Closing the left end of a 75 mm air cylinder at up to 8 bar, this cap also leads air from a 5 mm gallery in the housing's wall into the cylinder. From the bore's axis on the housing's end face, the gallery lies 36 mm toward the back and 25.5 mm down, and four M6 threads stand at 61 mm across by 70 mm high; a moulded rubber ring of 1.8 mm cord runs round bore and gallery together, 39.4 mm from the axis. At full travel the piston's crown comes 8.3 mm past that face, 31.2 mm in radius at its tip, 35.2 mm at 4 mm behind it and 35.5 mm at the face, and 3,000 caps are needed a year in a plant room that is hosed down.

The cap is a lid with a hollow for the piston, a seal groove and an air channel, all open toward the housing. That suits die casting in A380, powder-coated.

The pressure pushes with 0.8 × π × 39.4² = 3.9 kN, about 1 kN for each M6 screw. The flange is 10 mm thick where the screws sit. In the middle the cap domes out to 26 mm, with walls of about 4 mm, and the hollow stays some 0.5 mm clear of the crown at full travel.

The groove is 1.4 mm deep, which squeezes the 1.8 mm cord by 22%. It follows a keyhole line, so one ring seals bore and gallery. Inside that line a slot 4 mm wide and 4 mm deep joins the gallery to the hollow. Pockets 5 mm deep in the flange's housing side keep the walls even, and the screw holes taper with the draft from 7.6 to about 6.6 mm.

The part in CadQuery (millimetres):

```python
"""Left cap."""

import cadquery as cq
from math import atan2, cos, degrees, hypot, radians, sin, sqrt

BULGE_R = 42
FRONT, BACK, BOTTOM, SHOULDER, TOP, DECK = -37, 42, -48, 43.5, 52, 24
HUMP = 51
PORT_PAD = 57
CAP_SCREWS = [(y, z) for y in (-30.5, 30.5) for z in (-35, 35)]
CAP_T, CAP_H, BOSS_R = 10, 26, 35.5
GALLERY = (36, -25.5)
SEAL_R = 39.4
SEAL_DEPTH = 1.4


def polar(r, angle):
    return r * cos(radians(angle)), r * sin(radians(angle))


def rounded(wire, points):
    """Rounds the corners of a flat wire for which a point has a third number."""
    for x, y, r in (p for p in points if len(p) == 3):
        corner = min(wire.Vertices(), key=lambda v: hypot(v.X - x, v.Y - y))
        wire = wire.fillet2D(r, [corner])
    return wire


def outline(points, plane="XY"):
    """A polygon on the plane; a third number rounds that corner."""
    wire = cq.Wire.makePolygon([cq.Vector(p[0], p[1], 0) for p in points], close=True)
    wp = cq.Workplane(plane)
    return wp.add(rounded(wire, points).moved(wp.plane.location)).toPending()


def turned(points):
    """Revolves (radius, height) points about the z axis."""
    return outline(points, "XZ").revolve(360, (0, 0, 0), (0, 1, 0))


def housing_outline():
    """What the extrusion and the caps share: x toward the back, y up."""
    bulge_y = sqrt(BULGE_R**2 - FRONT**2)
    points = [(FRONT, -bulge_y, 8),
              (FRONT, BOTTOM, 1.5), (BACK - 3, BOTTOM, 1.5), (BACK, -42, 1.5), (HUMP, -42, 1.5), (HUMP, 4, 1.5), (BACK, 10, 3),
              (BACK, SHOULDER, 4), (DECK + 1, SHOULDER, 3), (DECK, TOP, 3), (-DECK, TOP, 3), (-DECK - 1, SHOULDER, 3), (FRONT, SHOULDER, 4),
              (FRONT, bulge_y, 8)]
    wire = (
        cq.Workplane()
        .polyline([p[:2] for p in points])
        .threePointArc((-BULGE_R, 0), (FRONT, -bulge_y))
        .close()
        .val()
    )
    return cq.Workplane().add(rounded(wire, points)).toPending()


GALLERY_R, GALLERY_ANGLE = hypot(*GALLERY), degrees(atan2(GALLERY[1], GALLERY[0]))


def keyhole(grow):
    """The line of the cap's seal round bore and gallery, moved outward by grow."""
    r, width = SEAL_R + grow, 8.6 + 2 * grow
    slot = cq.Workplane().center(GALLERY_R - 10, 0).slot2D(20 + width, width).extrude(SEAL_DEPTH)
    return (
        cq.Workplane()
        .circle(r)
        .extrude(SEAL_DEPTH)
        .union(slot)
        .edges("|Z")
        .filter(lambda e: abs(hypot(e.Center().x, e.Center().y) - r) < 0.01)
        .fillet(3 - grow)
        .rotate((0, 0, 0), (0, 0, 1), GALLERY_ANGLE)
    )


CAP_POCKETS = [  # they keep the walls even
    [(-21.5, 49.5), (-24, 35.7), (-12, 40.6), (0, 42.5), (12, 40.6), (24, 35.7), (21.5, 49.5)],
    *[[(side * x, y) for x, y in ((34.5, -45.7), (5, -45.7), (5, -42.5), (23.5, -36.5), (26, -41.5), (34.5, -41.5))] for side in (1, -1)],
    [(42.5, 4), (48.7, 1.5), (48.7, -39.7), (37, -39.7), (37, -33), (43.3, -29), (43.3, -22), (39.7, -16), (42.5, -6)],
    [(39.7, 15), (39.7, 40.5), (36.8, 40.5), (36.8, 31), (32, 28.3)]]


def make_right_cap():
    cap = housing_outline().extrude(CAP_T, taper=2).faces(">Z").edges().fillet(1)

    # steps along deck and sole
    steps = (
        cq.Workplane("YZ")
        .polyline([(SHOULDER - 1, CAP_T), (SHOULDER, CAP_T - 1.5), (TOP + 1, CAP_T - 2.5), (TOP + 1, CAP_T)])
        .close()
        .polyline([(BOTTOM + 5, CAP_T), (BOTTOM - 1, CAP_T), (BOTTOM - 1, CAP_T - 2.5), (BOTTOM + 4, CAP_T - 1.5)])
        .close()
        .extrude(PORT_PAD, both=True)
    )
    cap = cap.cut(steps)

    cap = cap.union(turned([(0, CAP_T - 1), (BOSS_R + 1.5, CAP_T - 1), (BOSS_R + 1.5, CAP_T), (BOSS_R, CAP_T, 1), (BOSS_R - 1.5, CAP_H - 2.5, 1.5), (14, CAP_H, 200), (0, CAP_H)]))
    cap = cap.union(cq.Workplane(origin=(0, BOSS_R - 1, CAP_T - 1)).circle(4).extrude(8, taper=8))
    cap = cap.cut(turned([(0, 0), (36, 0), (35.7, 5, 1), (31.2, 9.5, 2), (30, CAP_H - 6.3, 2), (14, CAP_H - 4, 150), (0, CAP_H - 4)]))

    cap = cap.cut(keyhole(1.1).cut(keyhole(-1.1)))

    # air channel from the gallery
    channel = cq.Workplane().center(*polar(GALLERY_R - 8, GALLERY_ANGLE)).slot2D(20, 4, GALLERY_ANGLE).extrude(4, taper=5)
    cap = cap.cut(channel)

    for corners in CAP_POCKETS:
        cap = cap.cut(outline([(x, y, 0.9) for x, y in corners]).extrude(5, taper=4.5))

    return cap.cut(cq.Workplane().pushPoints(CAP_SCREWS).circle(7.6 / 2).extrude(CAP_T, taper=3))


result = make_right_cap().mirror("XY")
```
